Where the starter cord of a model engine leaves its nylon housing, it would saw into the plastic. A separate guide is needed there, which also parks the handle's guide tube. Distances run outward from the end of the housing's boss.

- Boss: 6.7 mm outside, with a 4 mm hole 5 mm deep and a 3.1 mm cord passage beyond.
- Cord: 1.5 mm braided polyester, pulled with up to 150 N and as much as 30° out of line.
- Guide tube: soft plastic, 5 mm outside, 2.5 mm bore. It leaves on every pull and must find its way back, with its end stopping at 1 mm. It needs about 5 mm of side support.
- Dust, water, fuel.
- Number needed: 20,000 a year.

The cord needs a smooth, hard edge, and the parked tube needs a deep socket. Brass C360 turned from bar gives both in one piece and does not rust.

The shank is 4.08 mm, a 0.08 mm press in the 4 mm hole, and 4.5 mm long so that it does not bottom. Nylon creeps and a smooth press would slacken, so its inner 3 mm has a diamond knurl, 4.08 mm over the crests, which holds against pulling out as well as turning. The program draws the crests as a plain cylinder. Its 2.5 mm bore passes the cord and is chamfered at the inner end.

The tube's socket cannot lie inside the boss, where a 5.2 mm hole would leave only 0.75 mm of nylon. It lies outside, in a 6.7 mm collar that seats on the boss. The socket is 5.4 mm deep, with its shoulder at 1 mm, and flares to 6.4 mm to guide the tube home.

A cord pulled 30° out of line bends over two corners: the 90° one where the bore ends at the shoulder, and the one where the flare begins. Left sharp, they would saw at the cord, so both are rounded to 0.5 mm and polished. The shoulder keeps a flat 0.75 mm wide under the tube's end and still stops it.

At 30° the cord pushes sideways with 75 N at the mouth, 6.4 mm out. The shank then sees 75 × 6.4 / 5.7 mm³ = 84 MPa.

The part in FreeCAD (millimetres):

```python
"""Eyelet. z runs outward along the cord, and the end of the housing's boss lies at z = 17."""

import FreeCAD as App
import Part
from FreeCAD import Vector

lead_in = 0.3  # chamfer where the cord enters the bore
cord_round = 0.5  # radius of the corners that the cord bends over, polished
outlet = 21
boss_end = 17
tube_d = 5
tube_bore = 2.5
tube_ends = (18, 58)

eyelet_d = 4
outlet_d = 6.7
eyelet_foot, eyelet_top = boss_end - 4.5, outlet + 2.4

# (diameter, z)
eyelet_outside = [
    (eyelet_d - 0.3, eyelet_foot),
    (eyelet_d + 0.08, eyelet_foot + 0.3),  # over the crests of a diamond knurl, on the inner 3 mm
    (eyelet_d + 0.08, boss_end),
    (outlet_d, boss_end),
    (outlet_d, outlet),
    (8, outlet + 0.5),
    (8, outlet + 0.9),
    (7.6, outlet + 0.9),
    (7.6, outlet + 1.4),
    (8, outlet + 1.4),
    (8, eyelet_top - 0.5),
    (7, eyelet_top),
]
eyelet_inside = [
    (tube_bore + 2 * lead_in, eyelet_foot),
    (tube_bore, eyelet_foot + lead_in),
    (tube_bore, tube_ends[0]),
    (tube_d + 0.2, tube_ends[0]),
    (tube_d + 0.2, eyelet_top - 0.6),
    (tube_d + 1.4, eyelet_top),
]

points = [Vector(d / 2, 0, z) for d, z in eyelet_outside + eyelet_inside[::-1]]
profile = Part.Face(Part.makePolygon(points + points[:1]))
eyelet = profile.revolve(Vector(0, 0, 0), Vector(0, 0, 1), 360)

for d, z in (eyelet_inside[2], eyelet_inside[4]):  # the bore's end at the shoulder, and the start of the flare
    corner = [
        e
        for e in eyelet.Edges
        if isinstance(e.Curve, Part.Circle)
        and abs(e.Curve.Radius - d / 2) < 1e-4
        and abs(e.Curve.Center.z - z) < 1e-4
    ]
    eyelet = eyelet.makeFillet(cord_round, corner)

result = eyelet
Part.show(result)
```
